An arm that carries a driven wheel has to swing about the shaft of a 22 kW motor. Design the fixed pivot between motor and arm.

Take the motor's flange face as zero, positive toward the shaft's end. The face is 250 in diameter, with a raised spigot 180 in diameter and 3.5 high, and four M12 threads on a 215 circle at 45°. A pulley hub 72 in diameter turns inside the pivot.

The arm is a plate between 28 and 40, with a bush of 110 bore. It needs 1 mm of end float each way. A keeper ring goes on last, with four M5 screws on a 96 circle.

The belts and the driven wheel together load the pivot with about 5,400 N across. The arm is swung by hand through 20°, between jobs, in wet and gritty surroundings. Quantity: 150 a year.

Everything here is round and must be concentric with the motor shaft, or the belts change tension as the arm swings. So the pivot is turned from hollow bar in C45.

A recess 180 in diameter and 4 deep fits over the motor's spigot and centres it. The flange is 14 thick and takes four countersunk M12 screws. A shoulder of 136 diameter carries on to 27, where the journal starts. The journal ends at 41, so the 12 mm arm plate has its 1 mm of float each way.

The journal is 109.8 in diameter, 0.2 under the bush. A grease groove takes 3 of the bush's 12 mm, so the load gives 5,400 / (110 × 9) = 5.5 MPa, low for a pivot moved by hand. The 80 bore leaves 4 round the pulley hub. The wall of about 15 has room for the M5 threads, 10 deep. Zinc plating with masking protects it outside the fits.

The pivot has no seal, and plating doesn't protect the running fit. A plain journal would have nowhere to hold grease against wet grit, so it could rust and bind. The journal therefore has a groove 3 wide and 1 deep all round, with its middle at 34. That leaves 3.4 of metal between the groove and the M5 threads. The groove, the journal and both 1 mm gaps are packed with waterproof grease at assembly, and again whenever the arm grows stiff or is off for other work. The arm has to come off the journal for this, as the bush covers the groove.

The model, in CadQuery:

```python
"""Trunnion."""

from math import cos, hypot, radians, sin
import cadquery as cq

MOTOR_FACE_Y = -262
FACE_D = 250
FACE_PCD = 215
FACE_SPIGOT = 180
ARM_PLATE_Y = -290
ARM_T = 12
TRUNNION_D = 110
TRUNNION_BORE = 80
TRUNNION_FLANGE = 14
TRUNNION_SHOULDER = 140
KEEPER_PCD = 96
PIVOT_FLOAT = 1
GREASE_GROOVE = (3, 1)  # width, depth; packed with waterproof grease at assembly
CLEAR = {5: 5.5, 6: 6.6, 8: 9, 10: 11, 12: 13.5, 16: 17.5}
SUNK_HEAD = {5: 11.2, 6: 13.4, 12: 26.9}
TAP_DRILL = {5: 4.2, 6: 5, 8: 6.8, 10: 8.5, 12: 10.2, 16: 14}
TAPPED = {5: (10, 13), 6: (13, 17), 8: (16, 21), 10: (18, 23), 12: (21, 25), 16: (34, 41)}  # blind holes: depth tapped, depth drilled


def polar(r, angle):
    return r * cos(radians(angle)), r * sin(radians(angle))


def circle_of(d, count, first=0):
    return [polar(d / 2, first + 360 * k / count) for k in range(count)]


def chamfered(corners):
    """A closed outline in which each corner (r, z, c) is broken by c."""
    points = []
    for before, here, after in zip(corners[-1:] + corners, corners, corners[1:] + corners[:1]):
        for other in (before, after) if len(here) == 3 else ():
            share = here[2] / hypot(other[0] - here[0], other[1] - here[1])
            points.append((here[0] + share * (other[0] - here[0]), here[1] + share * (other[1] - here[1])))
        if len(here) == 2:
            points.append(here)
    return points


JOURNAL_Z = (MOTOR_FACE_Y - ARM_PLATE_Y - PIVOT_FLOAT, MOTOR_FACE_Y - ARM_PLATE_Y + ARM_T + PIVOT_FLOAT)
GROOVE_Z = (sum(JOURNAL_Z) / 2 - GREASE_GROOVE[0] / 2, sum(JOURNAL_Z) / 2 + GREASE_GROOVE[0] / 2)  # in the middle of the bush
TRUNNION = [(TRUNNION_BORE / 2, 4, 0.5), (FACE_SPIGOT / 2, 4), (FACE_SPIGOT / 2, 0, 0.5), (FACE_D / 2, 0, 0.5), (FACE_D / 2, TRUNNION_FLANGE, 1),
            (TRUNNION_SHOULDER / 2 - 2, TRUNNION_FLANGE), (TRUNNION_SHOULDER / 2 - 2, JOURNAL_Z[0], 0.5), (TRUNNION_D / 2 - 0.1, JOURNAL_Z[0]),
            (TRUNNION_D / 2 - 0.1, GROOVE_Z[0]), (TRUNNION_D / 2 - 0.1 - GREASE_GROOVE[1], GROOVE_Z[0]),
            (TRUNNION_D / 2 - 0.1 - GREASE_GROOVE[1], GROOVE_Z[1]), (TRUNNION_D / 2 - 0.1, GROOVE_Z[1]),
            (TRUNNION_D / 2 - 0.1, JOURNAL_Z[1], 0.8), (TRUNNION_BORE / 2, JOURNAL_Z[1], 0.5)]
FACE_BOLTS, KEEPER_SCREWS = circle_of(FACE_PCD, 4, 45), circle_of(KEEPER_PCD, 4)

trunnion = (
    cq.Workplane("XZ")
    .polyline(chamfered(TRUNNION))
    .close()
    .revolve(360, (0, 0, 0), (0, 1, 0))
    .copyWorkplane(cq.Workplane("XY", origin=(0, 0, TRUNNION_FLANGE)))
    .pushPoints(FACE_BOLTS)
    .cskHole(CLEAR[12], SUNK_HEAD[12], 90)
    .copyWorkplane(cq.Workplane("XY", origin=(0, 0, JOURNAL_Z[1])))
    .pushPoints(KEEPER_SCREWS)
    .hole(5, TAPPED[5][0])
    .copyWorkplane(cq.Workplane("XY", origin=(0, 0, JOURNAL_Z[1])))
    .pushPoints(KEEPER_SCREWS)
    .hole(TAP_DRILL[5], TAPPED[5][1])
)

result = trunnion
```
